Behind the last motor of a robot's wrist the housing is open so that the motor's plugs can be reached, and this piece closes it against dust and weld spatter. Seen from behind and measured from the motor's axis, the housing's flat rim runs from −84 to +66 mm across and ±64 mm high, with 8 mm corners, round an opening that runs from −76 to +54 mm and ±54 mm, with 20 mm corners on the right and only ±47 mm high to the left of −54 mm. It carries no load, comes off for service, and 200 are needed a year.

Nothing pushes on this piece, so a flat sheet does it: 2 mm of 6061-T6, cut by laser to the rim's own outline of 150 × 128 mm, tumbled and powder-coated. It needs no bend, because the rim is flat and the plugs stay inside.

The land round the opening is only 8 to 12 mm wide. The four M4 screws therefore go near the corners, at −72 and +56 mm across and ±54 mm high, where the opening is rounded on one side and lower on the other, which leaves metal for the threads. Clearance holes of 4.5 mm let the cover settle on the rim.

Over the sides it overlaps the opening by at least 8 mm, enough for a bead of liquid gasket. Four screws are also all that a fitter has to undo to reach the plugs.

CAD program (CadQuery, mm):

```python
"""Tail cover."""

import cadquery as cq

CLEARANCE = {3: 3.4, 4: 4.5, 5: 5.5, 6: 6.6, 8: 9, 10: 11, 12: 13.5, 16: 17.5}  # ISO 273

TAIL = [(-84, -64), (66, -64), (66, 64), (-84, 64)]
TAIL_COVER = 2
TAIL_SCREWS = [(y, z) for y in (-72, 56) for z in (-54, 54)]

cover = (
    cq.Workplane("XY")
    .polyline(TAIL)
    .close()
    .extrude(TAIL_COVER)
    .edges("|Z")
    .fillet(8)
    .faces(">Z")
    .workplane(origin=(0, 0, 0))
    .pushPoints(TAIL_SCREWS)
    .hole(CLEARANCE[4])
)

result = cover
```
